This is the middle stage of a three-part telescopic boom on an outdoor glass lifter: it slides 600 mm out of a 120 mm square tube with 5 mm walls and carries an 80 mm square tube inside it, with 5 mm left for pads and shims at each gap. From its front end, the outer tube's mouth pads bear at 140 mm when closed, its own tail pads (four M4 screws each, 36 x 30 mm apart, on all four faces) sit at 1,100 mm, the inner tube's pads sit at 34 mm on the top and both sides, each on two 20 mm dowels 32 mm apart, and a lock boss of 32 mm diameter, held in a collar round the mouth, enters the right wall at 74 mm. At the outer mouth the load alone puts 3.4 kN m on it closed and 2.1 kN m extended, and 300 are needed a year.

The gaps on both sides leave exactly a 100 mm square tube with 5 mm walls, which is a stock section. In S355 it carries the 3.4 kN m at about 63 MPa.

Length matters more when it is extended. At 1,135 mm the tail pads are still 360 mm behind the outer tube's mouth pads, so 2.1 kN m loads them with 5.8 kN, and the boom's own weight adds to that. A shorter tube would raise that force directly.

The tube is sawn to length, then drilled and tapped in a jig. It is laid with its inner weld bead in a side wall, and the bead is ground flush over the first 70 mm from the front end, or the inner tube's pads and shims wouldn't fit their 5 mm there. Tail pads get M4 threads in the wall. The six dowel holes at the mouth are 20.2 mm, drilled only after the collar is welded on, so both layers line up. The lock boss passes a 34 mm hole with 1 mm of room all round, since the wall needn't locate it. That hole sits at mid-height of the side wall, where bending stress is least.

The model, in build123d:

```python
"""Middle boom. Its front end lies at y = -1040 and its tail at y = 95; +z is up, and +x is left."""

from build123d import *

X, Y, Z = Vector(1, 0, 0), Vector(0, 1, 0), Vector(0, 0, 1)
CUT = Mode.SUBTRACT
BOOM_T = 5
MIDDLE = 100
MIDDLE_SPAN = (-1040, 95)
COLLAR_T = 10
PAD_HOLES, TAIL_HOLES = [(-16, 0), (16, 0)], [(x, y) for x in (-18, 18) for y in (-15, 15)]
DOWEL_HOLE = 20.2
MIDDLE_PAD_Y = -1006
MIDDLE_TAIL_Y = 60
LOCK_Y = -966
LOCK_BOSS_D = 32
LOCK_WALL_HOLE = LOCK_BOSS_D + 2


def aim(at, way, across=None):
    """A place whose z points along way."""
    return Location(Plane(origin=Vector(at), x_dir=across, z_dir=Vector(way)))


def side(x):
    """A flat piece stands lengthwise: its x, y are y, z, and its thickness runs from x toward +x."""
    return aim((x, 0, 0), X, Y)


def cross(y):
    """A flat piece stands across: its x, y are x, z, and its thickness runs from y toward -y."""
    return aim((0, y, 0), -Y, X)


def way(place, direction):
    return tuple((place * Pos(direction)).position - place.position)


def disc(d, at=(0, 0)):
    with BuildSketch() as sketch:
        with Locations(at):
            Circle(d / 2)
    return sketch.sketch


def tube_section(w, h, wall, radius):
    with BuildSketch() as sketch:
        RectangleRounded(w, h, radius)
        RectangleRounded(w - 2 * wall, h - 2 * wall, radius - wall, mode=CUT)
    return sketch.sketch


def raise_(sketch, low, high, place=Location(), mode=Mode.ADD):
    """Extrudes a sketch between two heights of its place."""
    extrude(place * Pos(0, 0, low) * sketch, high - low, dir=way(place, Z), mode=mode)


def holes(d, *centres, place=Location(), low=-1, high=60):
    for centre in centres:
        raise_(disc(d, centre), low, high, place, CUT)


PAD_SIDES = [Rot(0, a, 0) for a in (0, 90, 180, 270)]  # top, left, bottom, right
MOUTH_SIDES = PAD_SIDES[:2] + PAD_SIDES[3:]


def pad_holes(d, size, middle, pattern=PAD_HOLES, faces=PAD_SIDES):
    """The holes for the pads' screws or dowels, through a square tube's walls."""
    for face in faces:
        holes(d, *[(x, middle + y) for x, y in pattern], place=face, low=size / 2 - COLLAR_T - 1, high=size / 2 + 1)


def boom_tube(size, front, rear, wall=BOOM_T, radius=10):
    raise_(tube_section(size, size, wall, radius), 0, rear - front, cross(rear))


with BuildPart() as tube:
    boom_tube(MIDDLE, *MIDDLE_SPAN)
    pad_holes(DOWEL_HOLE, MIDDLE, MIDDLE_PAD_Y, faces=MOUTH_SIDES)
    pad_holes(4, MIDDLE, MIDDLE_TAIL_Y, TAIL_HOLES)
    holes(LOCK_WALL_HOLE, (LOCK_Y, 0), place=side(0), low=-60, high=0)

result = tube.part
```
